Staff work a rice machine through this front panel with wet fingers, so it must hold a display and seven keys and cover the opening in the shell behind it. Datum: machine's middle, z from the table, front toward -y. The shell's front is bowed at 1,700 mm radius and leans back 2°, with its middle at y -226 at z 545; its opening is 312 mm wide at z 532 and wider below. Under the panel lies another cover, whose top passes z 379 at y -235 and rises 5° toward the rear. A bracket behind has its front face at y -198 and sends 4.2 mm screws forward at x ±136, z 452 and 515. The display's glass, 96 × 46 mm, is centred at z 485, with 2.2 mm screws at ±51 and ±31 mm from its centre; they go forward through the panel into a 116 × 76 mm bezel, which covers the glass's edge. The key unit has a 240 × 39 mm front plate and a 224 × 26 mm board behind. A beeper sounds inside. Stay between z 380 and 545, and behind y -290. Build rate: 1,200 a year.

Display and keys want different angles. The display is read from in front, so it sits in an upright flat field, sunk into the bowed face. The keys are pressed from above, so they get a ledge that slopes at 48° and comes forward to y -263.

This shape, with bosses behind it, is an injection moulding. PC-ABS is tough enough for daily pressing at a 2.5 mm wall. The shallow field on each side of the display leaves only 1.7 mm. Neither keys nor glass are pressed there, but all four bosses for the bracket's screws stand on it, with walls about 2.6 mm thick at the root. The first mouldings must therefore be pressed hard at keys and display, and looked over there for cracks and for sink marks in front.

The face follows the shell's bow, its back 0.1 mm off it, and overlaps the opening at both sides. Four bosses reach back to the bracket at y -198, so no screw shows in front.

The display's window is 100 × 50 mm, 2 mm larger than the glass all round. The ledge's opening is 228 mm wide and about 33 mm along the slope: the board passes, while the front plate still has a border to be sealed on. Four slots 2 mm wide beside the display let the beeper be heard.

The part in build123d (millimetres):

```python
"""Fascia."""

from functools import cache
from math import cos, hypot, radians, sin, tan
from build123d import *

THIN_WALL = 2.5
DRAFT, COVER_DRAFT = tan(radians(0.7)), tan(radians(2))
BOSS_D, PILOT_D = 8.6, 3.3  # for 4.2 tapping screws
SMALL_CLEAR = 2.7
SHELL_PLAN = (180, -226, 247, 1700, 34, 21)
SHOULDER_Y, SHOULDER_Z, SHOULDER_ANGLE = -235, 379, 5
SHELL_TOP = 545
FASCIA_HALF, FASCIA_TOP = 173, 536
FIELD_HALF, OUTER_FIELD_HALF, FIELD_Z, FIELD_Y = 119, 152, (442, 528), -223
LEDGE_Y, LEDGE_Z, LEDGE_ANGLE, LEDGE_HALF, LEDGE_SPLAY = -263, 394, 48, 125, 0.66
KEY_S = 22.5
KEY_BOARD = (224, 26)
DISPLAY_Z = 485
DISPLAY_WINDOW = (90, 40)
BEZEL_BOSSES = [(x, v) for x in (-51, 51) for v in (-31, 31)]
GRILLE_AT, GRILLE_SLOTS, GRILLE_SLOT_W, GRILLE_PITCH = (-91, 458), (13, 20, 20, 13), 2, 4.5
FASCIA_BOSSES = [(x, z) for x in (-136, 136) for z in (452, 515)]
BRACKET_Y = -198
LEDGE = Plane((0, LEDGE_Y, LEDGE_Z), (1, 0, 0), (0, -sin(radians(LEDGE_ANGLE)), cos(radians(LEDGE_ANGLE))))


def level(z):
    return Plane.XY.offset(z)


def across(y):
    """The upright plane at y, with x and z as its coordinates; its normal points to the front."""
    return Plane.XZ.offset(-y)


def plan(sizes, z, inset=0.0, front_inset=None):
    """A cover's outline from above: straight sides and back, a bowed front and four round corners."""
    half, front, rear, bow, front_r, rear_r = sizes
    ahead = inset if front_inset is None else front_inset
    with BuildSketch(level(z)) as outline:
        with Locations((0, rear - inset)):
            Rectangle(2 * (half - inset), 600, align=(Align.CENTER, Align.MAX))
        with Locations((0, front + ahead + bow - inset)):
            Circle(bow - inset, mode=Mode.INTERSECT)
        fillet(outline.vertices().group_by(Axis.Y)[0], max(front_r - inset, 3))
        fillet(outline.vertices().group_by(Axis.Y)[-1], max(rear_r - inset, 3))
    return outline.sketch


def boss(start, way, length, d=BOSS_D, lean=DRAFT):
    """A drafted round boss, from its free end toward its root."""
    return Solid.make_cone(d / 2, d / 2 + lean * length, length, Plane(start, z_dir=way))


def pilot_hole(start, way, length, d=PILOT_D):
    """A cored hole for a tapping screw; it has its size halfway along the thread."""
    lean = 0.8 * DRAFT
    return boss(start, way, length, d + 2 * lean * min(length / 2, 5), -lean)


def rounded_polygon(plane, corners, inset=0.0):
    """A polygon of (u, v) or (u, v, radius) corners, drawn in by inset."""
    with BuildSketch(plane) as outline:
        Polygon(*[c[:2] for c in corners], align=None)
        for c in (c for c in corners if len(c) > 2):
            fillet(outline.vertices().sort_by_distance((*c[:2], 0))[0], c[2])
        if inset:
            offset(amount=-inset, kind=Kind.INTERSECTION)
    return outline.sketch


def mirrored(half):
    """The corners of a whole section from those of its right half."""
    return [*half, *[(-c[0], *c[1:]) for c in reversed(half) if c[0]]]


def shoulder_z(y):
    return SHOULDER_Z + (y - SHOULDER_Y) * tan(radians(SHOULDER_ANGLE))


@cache
def shell_body(inset=0.0, bottom=370, top=SHELL_TOP):
    with BuildPart() as body:
        loft([plan(SHELL_PLAN, z, inset - COVER_DRAFT * (SHELL_TOP - z)) for z in (bottom, top)], ruled=True)
    return body.part


@cache
def ledge_body(inset=0.0):
    reach, slope = 44, tan(radians(LEDGE_ANGLE))
    side = [(LEDGE_Y, LEDGE_Z - 2.5), (LEDGE_Y + reach, LEDGE_Z - 5), (LEDGE_Y + reach, LEDGE_Z + reach * slope), (LEDGE_Y, LEDGE_Z)]
    if inset:
        tip = LEDGE_Y + (inset / cos(radians(LEDGE_ANGLE)) + inset - 1.5) / slope
        side = [(tip, LEDGE_Z - 2.7 + inset), (LEDGE_Y + reach + 8, LEDGE_Z - 5.5 + inset), (LEDGE_Y + reach + 8, LEDGE_Z - 1.5 + inset + (LEDGE_Y + reach + 8 - tip) * slope), (tip, LEDGE_Z - 1.5 + inset)]
    half = LEDGE_HALF - inset * hypot(1, LEDGE_SPLAY)
    with BuildPart() as body:
        extrude(rounded_polygon(Plane.YZ, side), amount=170, both=True)
        extrude(rounded_polygon(level(380), mirrored([(half, LEDGE_Y), (half + LEDGE_SPLAY * 60, LEDGE_Y + 60)])), amount=80, dir=(0, 0, 1), mode=Mode.INTERSECT)
        if not inset:
            fillet([e for e in body.edges() if e.center().Y < LEDGE_Y + reach - 1], 1.1)
    return body.part


def display_field(y, grow):
    low, high = FIELD_Z
    return rounded_polygon(across(y), mirrored([(FIELD_HALF + grow, low - grow, 2 + grow), (FIELD_HALF + grow, high + grow, 2 + grow)]))


@cache
def fascia_body(inset=0.0):
    """The fascia's face and all behind it: bowed like the shell, with the display's field sunk in it and the ledge on it."""
    with BuildPart() as body:
        add(shell_body(inset - THIN_WALL - 0.1))
        loft([display_field(FIELD_Y + inset, inset - 0.5), display_field(FIELD_Y - 14, inset + 2.5)], ruled=True, mode=Mode.SUBTRACT)
        add(ledge_body(inset))
        if not inset:
            with BuildPart(mode=Mode.SUBTRACT):  # a shallow field on each side of the display's
                extrude(rounded_polygon(across(-200), mirrored([(OUTER_FIELD_HALF, FIELD_Z[0] + 3, 3), (OUTER_FIELD_HALF, FIELD_Z[1] - 2, 3)])), amount=50, dir=(0, -1, 0))
                add(shell_body(0.8 - THIN_WALL - 0.1), mode=Mode.SUBTRACT)
    return body.part


@cache
def make_fascia():
    outline = mirrored([(FASCIA_HALF + 5, shoulder_z(-214) + 0.5, 5), (FASCIA_HALF, FASCIA_TOP, 5)])
    with BuildPart() as fascia:
        add(fascia_body())
        add(fascia_body(THIN_WALL), mode=Mode.SUBTRACT)
        extrude(rounded_polygon(across(-200), outline), amount=70, dir=(0, -1, 0), mode=Mode.INTERSECT)
        low, high = (LEDGE.from_local_coords((0, s, 0)).Z for s in (KEY_S - 17, KEY_S + 16.5))
        extrude(rounded_polygon(across(-225), mirrored([(KEY_BOARD[0] / 2 + 2, low, 2), (KEY_BOARD[0] / 2 + 2, high, 2)])), amount=40, dir=(0, -1, 0), mode=Mode.SUBTRACT)
        with BuildSketch(across(FIELD_Y)):
            with Locations((0, DISPLAY_Z)):
                RectangleRounded(DISPLAY_WINDOW[0] + 10, DISPLAY_WINDOW[1] + 10, 2)
                with Locations(*BEZEL_BOSSES):
                    Circle(SMALL_CLEAR / 2)
            for k, length in enumerate(GRILLE_SLOTS):  # lets the beeper's sound out
                with Locations((GRILLE_AT[0], GRILLE_AT[1] + (k - (len(GRILLE_SLOTS) - 1) / 2) * GRILLE_PITCH)):
                    SlotOverall(length, GRILLE_SLOT_W)
        extrude(amount=-THIN_WALL, mode=Mode.SUBTRACT)
        for x, z in FASCIA_BOSSES:
            length = BRACKET_Y - SHELL_PLAN[1] - x**2 / (2 * SHELL_PLAN[3]) + COVER_DRAFT * (SHELL_TOP - z)
            add(boss((x, BRACKET_Y, z), (0, -1, 0), length + 0.5, BOSS_D - 1))
            add(pilot_hole((x, BRACKET_Y, z), (0, -1, 0), length - 0.5), mode=Mode.SUBTRACT)
    return fascia.part


result = make_fascia()
```
